One end of a chain binder needs a screw that the turning barrel draws in, with an eye for a link. Zero is the barrel's end face, with the screw closed.

The barrel has a right-hand 1 in stub Acme nut, 5 to the inch, 22.5 mm in the bore and 27 mm long, with a 1.5 mm × 45° chamfer at its mouth. A 26.2 mm recess follows, to 119 mm, and beyond it the bore is 22.5 mm again. An 8 mm pin crosses the barrel at 127 mm and must not be touched. The closed screw should come to rest on the mouth. After 17 turns out, a 5 × 25 mm pin across the screw must meet the back of the nut. Too long to pass the nut, the pin is driven in once the screw is in the barrel, through a 7.5 mm hole in the barrel's wall at 110.8 mm, which the screw's hole must face when the screw is one turn out.

The link is 15 mm bar, 15.5 mm at its weld, and 20 mm wide inside. It must swing freely.

Pull: 40.9 kN, 82 kN at proof, and no break below 123 kN. Salt and mud; greased monthly. 50,000 a year.

Eye and shank are one forging in 42CrMo4, since a welded eye would put a joint in the load path. The shank is turned and threaded, and the screw is hardened.

The eye is a ring of 16 mm round section with a 20 mm hole: the link's weld passes with 4.5 mm to spare, and the ring has 4 mm of play in the link. An oval collar flows into it. The collar's 45° cone, up to 24.5 mm across, seats in the barrel's chamfer.

Below it the thread runs out into a 21.4 mm neck with 2 mm radii, the smallest loaded section: 40,900 / 360 = 114 MPa, or 342 MPa at 123 kN.

The pin's hole lies at 27 + 17 × 5.08 + 2.5 = 115.9 mm, in a plain 8 mm tip, clear of the full thread. The tip ends at 122 mm, 1 mm short of the barrel's cross pin, and keeps a centre hole from turning.

CAD program (CadQuery, mm):

```python
"""Right-hand eye screw."""

import math
import cadquery as cq

PITCH, FLANK_ANGLE, GROOVE_ROOT = 5.08, 29, 2.05
SCREW_MAJOR = 25.4
SCREW_MINOR = 21.6
NUT_MINOR = 22.5
RIGHT, LEFT = 1, -1
TURNS = 17  # from collar to stop pin: 86 of travel
MOUTH_CHAMFER = 1.5
NUT_L = 27
STOP_PIN_D = 5
STOP_AT = NUT_L + TURNS * PITCH + STOP_PIN_D / 2
EYE_R, EYE_WIRE, EYE_AT = 18, 16, 30
NECK_D, NECK_END, NECK_R, COLLAR_D = 21.4, 7.5, 2, 24.5
COLLAR_AT = (COLLAR_D - NUT_MINOR) / 2 - MOUTH_CHAMFER
COLLAR_ROWS = [(COLLAR_AT, COLLAR_D, COLLAR_D), (3, 25, 24.5), (6, 26.5, 23.5), (9, 31, 22), (12, 35.5, 19), (16, 36, 13)]  # z, width, thickness
SHANK_L, PILOT_L, TIP_CHAMFER, CENTRE_HOLE = 122, 8, 0.5, 3  # the plain tip has the neck's diameter
CENTRE_DEPTH = CENTRE_HOLE * math.cos(math.radians(30))


def thread_turn(root_d, crest_d, hand):
    """One turn of an Acme groove about Z, starting on +X at z = 0."""
    depth = (crest_d - root_d) / 2
    depth += math.copysign(0.3, depth)
    root, mouth = GROOVE_ROOT / 2, GROOVE_ROOT / 2 + abs(depth) * math.tan(math.radians(FLANK_ANGLE / 2))
    r = root_d / 2
    helix = cq.Wire.makeHelix(PITCH, PITCH, r, lefthand=hand == LEFT)
    return (
        cq.Workplane("XZ")
        .polyline([(r, -root), (r + depth, -mouth), (r + depth, mouth), (r, root)])
        .close()
        .sweep(cq.Workplane(obj=helix), isFrenet=True)
    )


def make_eye():
    """The forged end of a screw: a collar that flows into the ring."""
    sections = [
        cq.Workplane("XY", origin=(0, 0, z)).ellipse(width / 2, thickness / 2).val()
        for z, width, thickness in COLLAR_ROWS
    ]
    collar = cq.Workplane(obj=cq.Solid.makeLoft(sections))
    ring = cq.Solid.makeTorus(EYE_R, EYE_WIRE / 2, cq.Vector(0, 0, EYE_AT), cq.Vector(0, 1, 0))
    return collar.union(cq.Workplane(obj=ring))


hand = RIGHT

r, neck, tip = SCREW_MAJOR / 2, NECK_D / 2, -SHANK_L
slope, cone = r - neck, COLLAR_AT - (COLLAR_D - NECK_D) / 2
screw = (
    cq.Workplane("XZ")
    .polyline([
        (0, tip + CENTRE_DEPTH), (CENTRE_HOLE / 2, tip), (neck - TIP_CHAMFER, tip), (neck, tip + TIP_CHAMFER), (neck, tip + PILOT_L),
        (r, tip + PILOT_L + slope), (r, -NECK_END - slope / 2), (neck, slope / 2 - NECK_END), (neck, cone), (COLLAR_D / 2, COLLAR_AT),
        (0, COLLAR_AT),
    ])
    .close()
    .revolve(360, (0, 0, 0), (0, 1, 0))
    .edges("%CIRCLE")
    .filter(lambda e: math.isclose(e.radius(), neck) and e.Center().z > -NECK_END)
    .fillet(NECK_R)
)

turn = thread_turn(SCREW_MINOR, SCREW_MAJOR, hand)
for k in range(2, math.ceil((SHANK_L - PILOT_L) / PITCH) + 2):
    screw = screw.cut(turn.translate((0, 0, -k * PITCH)))

stop_hole = cq.Workplane("XZ", origin=(0, 0, -STOP_AT)).circle(STOP_PIN_D / 2).extrude(SCREW_MAJOR, both=True)
screw = screw.cut(stop_hole).union(make_eye())

result = screw
```
